- Guides hoses or cables along a drone's landing leg, so that they don't flap or rub on the tank.
- Leg: round tube, 20 mm outside, smooth. The clip is put on from the leg's free end and must stay where it is set, without tools or holes.
- On two legs: two hoses, 8 mm outside, parallel to the leg, 29 and 38 mm from its axis, both in line behind it.
- On a third leg, in the same place: four 2 mm leads and one 4 mm lead, side by side between 25 and 42 mm from the axis.
- Load: the weight of a short length of hose, and vibration.
- Sun, pesticide, washing down.
- Three to a drone, 1,200 a year, all alike.

With no holes allowed in the leg, the clip has to hold by its own stretch. TPU does that and doesn't scuff a hose. The shape is one flat outline, 6 mm wide, which comes out of a simple injection mould.

The ring has a 19 mm bore for the 20 mm leg, so it sits stretched by 1 mm, and its wall is 2.5 mm. A 4 mm web reaches back to a long closed eye. The eye is 8.6 mm wide, which lets an 8 mm hose slide as it settles, and its two round ends are centred at 29 and 38 mm, on the hoses' lines. Inside it runs from 24.7 to 42.3 mm from the leg's axis, so the five leads fit the same clip. The eye's wall is 1.8 mm.

The part in build123d (millimetres):

```python
"""Leg clip. Stretched on a leg; its eye takes two hoses or the loom"""

from build123d import *

HOSE_D = 8
HOSE_CLIP_W = 6
LEG_CLIP_LANES = (29, 38)
LEG_D = 20
CUT = Mode.SUBTRACT

half, (near, far), eye = HOSE_CLIP_W / 2, LEG_CLIP_LANES, HOSE_D + 0.6
with BuildPart() as part:
    with BuildSketch():
        Circle(LEG_D / 2 + 2)
        with Locations((0, -near / 2)):
            Rectangle(4, near)
        with Locations((0, -(near + far) / 2)):
            SlotCenterToCenter(far - near, eye + 3.6, rotation=90)
            SlotCenterToCenter(far - near, eye, rotation=90, mode=CUT)
        Circle(LEG_D / 2 - 0.5, mode=CUT)
    extrude(amount=half, both=True)

result = part.part
```
